Between a robot's body and its head we need a white lid that closes the torso, carries the head and lets its cables through. Quantity: ten a year.

Heights are from the floor, positions from the upright axis.

The lid lies on a metal deck, top at 594, 3 mm thick, with a 45.6 mm hole in the middle. Screw heads stand up from the deck: four M5, 2.8 mm high, at x ±95, y ±68, and six M4 at radius 131. The torso below has radius 141.

The head has a flat floor, 3 mm thick, whose underside is at 601, with a 3 mm plate on top. Both have a 45.6 mm central hole. Four M5 bolts at x ±30, y ±42 clamp head, lid and deck together.

The head weighs about 2.5 kg, and someone may push it with 22 N, 300 mm above the lid. Eight cables pass through, some with plugs.

The lid is a wide thin disc that must be stiff only under the head. I sinter it in PA12 and paint it white.

It is 282 mm across and 7 mm high, with a rounded rim. Underneath it is hollow by 4.5 mm, which clears the 2.8 mm screw heads and leaves a 2.5 mm skin. A ring of 100 mm radius and three crossing ribs back that skin.

Four solid bosses, 16 mm across, carry the bolt force straight from head to deck. A push of 22 N at 300 mm is 6.6 N m; over the 60 mm between bolt rows that is 110 N, or 55 N a bolt.

A neck tube, 45 mm outside and 40 mm inside, runs through deck, lid and head floor. It centres the head before the bolts go in. Its ends stand 3 mm below the deck and 2 mm above the plate, and are rounded, so no cable rubs on a metal edge.

The part in CadQuery (millimetres):

```python
"""Torso top."""

import cadquery as cq

WHITE_R = 141
WALL = 3
LID_H, NECK_D, NECK_WALL = 7, 40, 2.5
SHEET = 3
POST_TOP = 591
LID_Z = POST_TOP + SHEET
FLOOR_Z = LID_Z + LID_H
HEAD_BOLTS = [(x, y) for x in (-30, 30) for y in (-42, 42)]
CLEAR = {2.2: 2.6, 2.5: 2.9, 2.9: 3.4, 3: 3.4, 3.5: 4, 4: 4.5, 5: 5.5, 8: 9}  # clearance holes


def level(z):
    return cq.Workplane("XY", origin=(0, 0, z))


skin = 2.5
lid = level(LID_Z).circle(WHITE_R).extrude(LID_H).edges(">Z").fillet(4)
lid = lid.cut(level(LID_Z).circle(WHITE_R - 4).extrude(LID_H - skin))  # hollow over the screw heads

# ribs under the head
ribs = level(LID_Z).circle(100).circle(100 - skin).extrude(LID_H - skin)
for a in (0, 60, 120):
    rib = level(LID_Z).rect(198, skin).extrude(LID_H - skin)
    ribs = ribs.union(rib.rotate((0, 0, 0), (0, 0, 1), a))

bosses = level(FLOOR_Z).pushPoints(HEAD_BOLTS).circle(16 / 2).extrude(-LID_H)

# the neck: pilot and cable bush
neck = level(POST_TOP - 3).circle(NECK_D / 2 + NECK_WALL).extrude(SHEET + LID_H + WALL + SHEET + 5)

result = (
    lid.union(ribs)
    .union(bosses)
    .union(neck)
    .cut(level(POST_TOP - 3).circle(NECK_D / 2).extrude(30))
    .edges("<Z or >Z")
    .fillet(1)
    .cut(level(FLOOR_Z).pushPoints(HEAD_BOLTS).circle(CLEAR[5] / 2).extrude(-LID_H))
)
```
